The right side frame hangs a 1U console drawer in a 19-inch rack and carries its slides. Datum: x from the drawer's middle, y back from the ear's face, z up from the underside (mm).
- Rack: opening to x 225; M6 at x 232.55, z 5.95/21.8/37.7; ear to x 241.3, 43.65 high.
- Screen slide upright against x 218.5: M5 at y 79/220, M3 at y 641, z 24.
- Keyboard slide flat on z 2, x 188: M3 at y 25/235/420/610.
- Lock plate inside: M3 at y 9/36, z 23.
- Stop block tab, 3 x 14, at x 205.8, y 29.
- Electronics box on z 2: M3 at x 160, y 505/615. It holds the mains supply, and its bare zinc underside earths the frame. Lid edge: x 209.
- Guide, 4 deep, fixed outside behind y 278; a bracket slides in it, so screws there lie flush. Underside flush too.
- Keyboard slide's front end presses down with 151 N.
- 2,000 a year.

The slide face at 218.5 and a 4 mm guide inside 225 leave 2.5 mm for the wall. I use 2 mm S355.

The floor sets the thickness. 151 N on the slide's centre line acts 25.5 mm from the bend. If 50 mm of flange shares it, that is 3,850 N·mm over 33 mm³, or 115 MPa. A 1 mm floor would see four times that and yield.

Ear, wall, floor and top flange are one lasered and folded sheet, so the ear needs no weld. The neck that turns out to the ear is cut shorter than the wall, top and bottom, to keep its bend clear of the others. The floor starts 8 mm behind the ear's face, under the loaded end of the slide, and widens to x 150 at the rear for the box. The top flange stiffens the wall and stops 0.5 mm from the lid.

The keyboard slide's and the box's screws are countersunk from below. The stop block's tab drops into a slot for a plug weld. Powder coat follows welding, with the floor's upper face masked from x 150 to 170 behind y 492: paint under the box would cut the frame off from earth.

The model, in FreeCAD:

```python
"""Right frame."""

import FreeCAD as App
import Part
from FreeCAD import Vector

PLATE = 2
THICK = 3
M3_CLEAR = 3.4
SUNK = (3.2, 5.2)
PANEL_W, PANEL_H, RACK_HOLES, RACK_PITCH = 482.6, 43.65, 465.1, 15.875
FRAME_X, DEPTH, FLOOR_X, BOX_FLOOR_X, FLOOR_Y, TOP_X, TOP_Y = 220.5, 646, 174, 150, 8, 209.5, 12
KEEL = 6
NECK = 4.5
EAR_X = 225
SPARE_HOLES = (57, 68, 233)
LOCK_SCREWS = [(9, 23), (36, 23)]
STOP_X = 205.8
STOP_Y = (18, 40)
STOP_TAB = 14
SLIDE_Z = 24
SLIDE_X = 188
WALL_SCREWS = (79, 220)
UPPER_END = 641
FLOOR_SCREWS = (25, 235, 420, 610)
BOX_Y = 492
BOX_SCREWS = [(160, y) for y in (505, 615)]


def span(middle, size):
    return middle - size / 2, middle + size / 2


def block(x, y, z):
    """A box between two x, two y and two z."""
    size = [b - a for a, b in (x, y, z)]
    return Part.makeBox(*size, Vector(x[0], y[0], z[0]))


def fold(points, t, run):
    """Sheet whose middle follows the points, extruded by run and bent about lines along it."""
    normal = Vector(run).normalize()
    lefts = [normal.cross(b - a).normalize() for a, b in zip(points, points[1:])]
    corners = [
        (point, (a + b) * (t / 2 / (1 + a.dot(b))), a.cross(b).dot(normal))
        for point, a, b in zip(points, lefts[:1] + lefts, lefts + lefts[-1:])
    ]
    outline = [point - mitre for point, mitre, _ in corners] + [point + mitre for point, mitre, _ in corners[::-1]]
    sheet = Part.Face(Part.makePolygon(outline + outline[:1])).extrude(run)
    for point, mitre, turn in corners[1:-1]:
        for s in (1, -1):
            middle = point + mitre * s + run * 0.5
            bend = min(sheet.Edges, key=lambda edge: edge.CenterOfMass.distanceToPoint(middle))
            sheet = sheet.makeFillet(2 * t if s * turn < 0 else t, [bend])
    return sheet


def slot(length, width, depth, centre):
    """A slot along x, cut towards +y."""
    r = width / 2
    a = length / 2 - r
    outline = [
        Part.LineSegment(Vector(-a, 0, -r), Vector(a, 0, -r)),
        Part.Arc(Vector(a, 0, -r), Vector(a + r, 0, 0), Vector(a, 0, r)),
        Part.LineSegment(Vector(a, 0, r), Vector(-a, 0, r)),
        Part.Arc(Vector(-a, 0, r), Vector(-a - r, 0, 0), Vector(-a, 0, -r)),
    ]
    face = Part.Face(Part.Wire([curve.toShape() for curve in outline]))
    return face.extrude(Vector(0, depth, 0)).translated(centre)


def sunk_hole(point, direction):
    """A screw hole with a 90 degree countersink at the point."""
    hole, head = SUNK
    cone = Part.makeCone(head / 2, 0, head / 2, point, direction)
    return Part.makeCylinder(hole / 2, 2 * PLATE, point, direction).fuse(cone)


x, t = FRAME_X - PLATE / 2, PLATE

floor = fold(
    [
        Vector(FLOOR_X, DEPTH, t / 2),
        Vector(x - KEEL, DEPTH, t / 2),
        Vector(x, DEPTH, t / 2 + KEEL),
        Vector(x, DEPTH, PANEL_H / 2),
    ],
    t,
    Vector(0, FLOOR_Y - DEPTH, 0),
).fuse(block((BOX_FLOOR_X, FLOOR_X), (BOX_Y, DEPTH), (0, t)))

top = fold(
    [
        Vector(x, DEPTH, PANEL_H / 2),
        Vector(x, DEPTH, PANEL_H - t / 2),
        Vector(TOP_X, DEPTH, PANEL_H - t / 2),
    ],
    t,
    Vector(0, TOP_Y - DEPTH, 0),
)

# the neck that turns out to the ear
neck = fold(
    [Vector(x, FLOOR_Y - t, NECK), Vector(x, t / 2, NECK), Vector(EAR_X + 2, t / 2, NECK)],
    t,
    Vector(0, 0, PANEL_H - 2 * NECK),
).fuse(block(span(x, t), (FLOOR_Y - t, TOP_Y), (KEEL + 1.5 * t, PANEL_H - NECK)))

# Rack 19 ear
slots = [
    slot(10, 7, PLATE, Vector(RACK_HOLES / 2, 0, PANEL_H / 2 + i * RACK_PITCH))
    for i in (-1, 0, 1)
]
ear = block((EAR_X, PANEL_W / 2), (0, PLATE), (0, PANEL_H))
ear = ear.makeFillet(2, [edge for edge in ear.Edges if abs(edge.tangentAt(edge.FirstParameter).y) > 0.9])
ear = ear.cut(slots)

wall_holes = [
    Part.makeCylinder(5.2 / 2, 8, Vector(x - 4, y, SLIDE_Z), Vector(1, 0, 0))
    for y in WALL_SCREWS
]
small_holes = [
    Part.makeCylinder(M3_CLEAR / 2, 8, Vector(x - 4, y, z), Vector(1, 0, 0))
    for y, z in [(y, SLIDE_Z - 1) for y in SPARE_HOLES] + LOCK_SCREWS
]

sunk_holes = [sunk_hole(Vector(FRAME_X, UPPER_END, SLIDE_Z), Vector(-1, 0, 0))]
# countersunk from below
sunk_holes += [
    sunk_hole(Vector(hole_x, hole_y, 0), Vector(0, 0, 1))
    for hole_x, hole_y in [(SLIDE_X, y) for y in FLOOR_SCREWS] + BOX_SCREWS
]
stop_slot = block(span(STOP_X, THICK + 0.2), span(sum(STOP_Y) / 2, STOP_TAB + 0.2), (0, t))

result = floor.multiFuse([top, neck, ear]).removeSplitter()
result = result.cut(wall_holes + small_holes + sunk_holes + [stop_slot])
Part.show(result)
```
